- One at each end of a plastic lid: it joins the lid to its pivot and stops it when fully open.
- Datum: the pivot axis; angles from the rear, upward.
- Lid: ABS skin of 49 mm inner radius about a point 42 mm in front of the axis and 12.5 mm below it, with a flat ABS end wall against the lug's outer face. The deck is 9.5 mm below the axis.
- Pivot: a 5 mm shoulder screw with a 6 mm long M4 end, entering from the inner side.
- Stop: a fixed 4 mm pin, 12 mm from the axis at 112°, reaching 4 mm into the lug's space.
- Swing: 90°.
- Load: 60 N by hand at the lid's edge, 94 mm from the axis, shared by two lugs.
- 60 a year.

60 N x 94 / 12 = 470 N reaches the two stop pins, 235 N each. That and a pivot thread are too much to ask of the lid's ABS, so the lug is 6061, milled in one set-up and anodised, then bonded to skin and end wall.

It is 8 mm thick, which gives the M4 thread its full 6 mm. Thread and slot go right through, so one piece fits both ends.

The pin runs in a curved slot 4.6 mm wide, 0.3 mm clear on each side. Its lower end is the open stop; its upper end stays clear of the pin, so that the shut lid can rest on the deck. Below the stop end 2 mm of metal remain. As a short beam over the slot's width, counting only the 4 mm of thickness that the pin reaches, it sees 235 x 4.6 / 8 / 2.67 = 51 MPa, or about 100 if one lug takes everything. The outline keeps 1 mm off the deck. The bond to the ABS is the part still to be tested.

CAD program (build123d, mm):

```python
"""Lid lug."""

from collections import namedtuple
from math import degrees, sqrt
from build123d import *

DOWN = (0, 0, -1)
LOW = (Align.CENTER, Align.CENTER, Align.MIN)
PITCH = {2: 0.4, 2.5: 0.45, 3: 0.5, 4: 0.7, 6: 1}
GLUE = 0.1
SHELL = 3
LID_R = 52
LID_CENTRE = (-42, -12.5)
LID_AXIS_H = 9.5
LID_HEEL = 0.5
LID_RELIEF = 0.6
LID_NOTCH_Y = -85
LUG_T = 8
LID_SWING = 90
STOP_D = 4
STOP_R = 12
STOP_ANGLE = 112
STOP_PLAY = 0.3
Bore = namedtuple("Bore", "kind at along d depth through top top_depth", defaults=(0, 0))


def tapped(at, along, m, thread, through=False):
    return Bore("tap", at, along, m, thread, through)


def tap_drill(hole):
    """Diameter and depth of the hole that a tap goes into."""
    return round(hole.d - PITCH[hole.d], 2), hole.depth + (0 if hole.through else 4 * PITCH[hole.d])


def bore(holes):
    """Cuts the listed holes in the piece being built."""
    for hole in holes:
        with Locations(Plane(hole.at, z_dir=hole.along)):
            Cylinder(hole.d / 2, hole.depth, align=LOW, mode=Mode.SUBTRACT)
            if hole.kind == "tap" and not hole.through:
                Cylinder(tap_drill(hole)[0] / 2, tap_drill(hole)[1], align=LOW, mode=Mode.SUBTRACT)
            if hole.kind == "sink":
                Cone(hole.top / 2, hole.d / 2, (hole.top - hole.d) / 2, align=LOW, mode=Mode.SUBTRACT)
            if hole.kind == "counterbore":
                Cylinder(hole.top / 2, hole.top_depth, align=LOW, mode=Mode.SUBTRACT)


def span(x0, x1, y0, y1, mode=Mode.ADD):
    """A rectangle between its sides, in the sketch being drawn."""
    with Locations(((x0 + x1) / 2, (y0 + y1) / 2)):
        Rectangle(abs(x1 - x0), abs(y1 - y0), mode=mode)


def rounds(places, d, mode=Mode.SUBTRACT):
    """Circles at the given places, in the sketch being drawn."""
    with Locations(*places):
        Circle(d / 2, mode=mode)


def lid_outline():
    """The shut lid rests on its front edge; toward the pivot it stays clear of the deck."""
    heel = LID_CENTRE[0] + sqrt(LID_R ** 2 - (LID_HEEL + LID_CENTRE[1]) ** 2)
    with BuildSketch() as outline:
        rounds([LID_CENTRE], 2 * LID_R, Mode.ADD)
        Polygon((-2 * LID_R, -LID_AXIS_H), (LID_NOTCH_Y, -LID_AXIS_H), (-0.5, LID_RELIEF - LID_AXIS_H), (heel, -LID_HEEL), (heel, LID_R), (-2 * LID_R, LID_R),
                align=None, mode=Mode.INTERSECT)
    return outline.sketch


LUG_HOLES = [tapped((0, 0, LUG_T), DOWN, 4, LUG_T, True)]

with BuildPart() as lug:
    with BuildSketch() as outline:
        add(lid_outline())
        rounds([LID_CENTRE], 2 * (LID_R - SHELL - GLUE), Mode.INTERSECT)
        span(-18, LID_R, 1 - LID_AXIS_H, 17, Mode.INTERSECT)
        fillet(outline.vertices(), 1)
        with BuildLine() as way:  # the slot's lower end is the open stop; its upper end stays clear of the pin
            CenterArc((0, 0), STOP_R, STOP_ANGLE - 2, LID_SWING + 2 - degrees(STOP_PLAY / STOP_R))
        SlotArc(way.line.edge(), STOP_D + 2 * STOP_PLAY, mode=Mode.SUBTRACT)
    extrude(amount=LUG_T)
    bore(LUG_HOLES)

result = lug.part
```
